Your part is the face by which a mower's aluminium portal beam bolts to the machine. u runs sideways from the joint's middle, v down the beam's rear face from its upper edge. The beam is 70 mm deep and 2.8 m long, and your part hangs below it, flush with its rear face. That face leans 32° from upright, its foot toward the machine.

The machine's flange is 12 mm steel and spans u = ±105, v = 78 to 205. It has two 12 mm dowels at u = ±55, v = 140, and takes M10 bolts at u = ±85, v = 97 and 185. The upper pair is screwed in from the rear, because the bracket is closed in front there; the lower pair passes right through.

A stump at the bar's tip twists the joint with 2.0 kN m about the upright axis. The tool is taken off and refitted often, outdoors. 150 machines a year, one each.

The face leans, so the twist splits. 2.0 kN m x cos 32° = 1.70 kN m pries the joint open and is held by bolts 170 mm apart: 1.70 kN m / 0.17 m is 10.0 kN a side, or 5.0 kN per bolt. The other part, 2.0 kN m x sin 32° = 1.06 kN m, turns the joint in its own plane and falls on the dowels, 110 mm apart: 9.6 kN each. On 12 x 12 mm of plate that is 67 MPa, well under the 160 MPa at which 5052-H32 yields. Aluminium threads of M10 would wear with repeated removal, so the upper holes are 14 mm and take steel inserts, which give the soft metal a larger thread. That sets the plate at 12 mm thick, enough for a full-length insert.

I choose 5052 because it can be welded to the beam. The plate is laser-cut, then the holes are drilled in a jig so they match every machine's flange. The dowel holes are 12.1 mm for 12 mm dowels: they place the tool and carry the shear, yet let go easily.

The outline is a trapezoid, 458 mm wide at the beam and 230 mm at the bottom. The long upper edge spreads the weld along the beam, well past the flange's 210 mm.

The part in CadQuery (millimetres):

```python
"""Bracket rear."""

import cadquery as cq

BEAM = 70
BRACKET_HALF, BRACKET_DEEP, BRACKET_REAR_T = (229, 115), 215, 12
BRACKET_BOLT_X = 85
BRACKET_BOLT_AT = (97, 185)
FLANGE_DOWEL, FLANGE_DOWELS = 12, [(-55, 140), (55, 140)]
INSERT_D = 14
BOTH = (1, -1)

plate = (
    cq.Workplane("XY")
    .polyline([
        (BRACKET_HALF[0], BEAM),
        (BRACKET_HALF[1], BRACKET_DEEP),
        (-BRACKET_HALF[1], BRACKET_DEEP),
        (-BRACKET_HALF[0], BEAM),
    ])
    .close()
    .extrude(BRACKET_REAR_T)
    .edges("|Z").edges(">Y").fillet(12)
)

result = (
    plate.faces(">Z").workplane(origin=(0, 0, 0))
    .pushPoints([(hand * BRACKET_BOLT_X, BRACKET_BOLT_AT[1]) for hand in BOTH])
    .hole(11)
    .pushPoints([(hand * BRACKET_BOLT_X, BRACKET_BOLT_AT[0]) for hand in BOTH])
    .hole(INSERT_D)
    .pushPoints(FLANGE_DOWELS)
    .hole(FLANGE_DOWEL + 0.1)
)
```
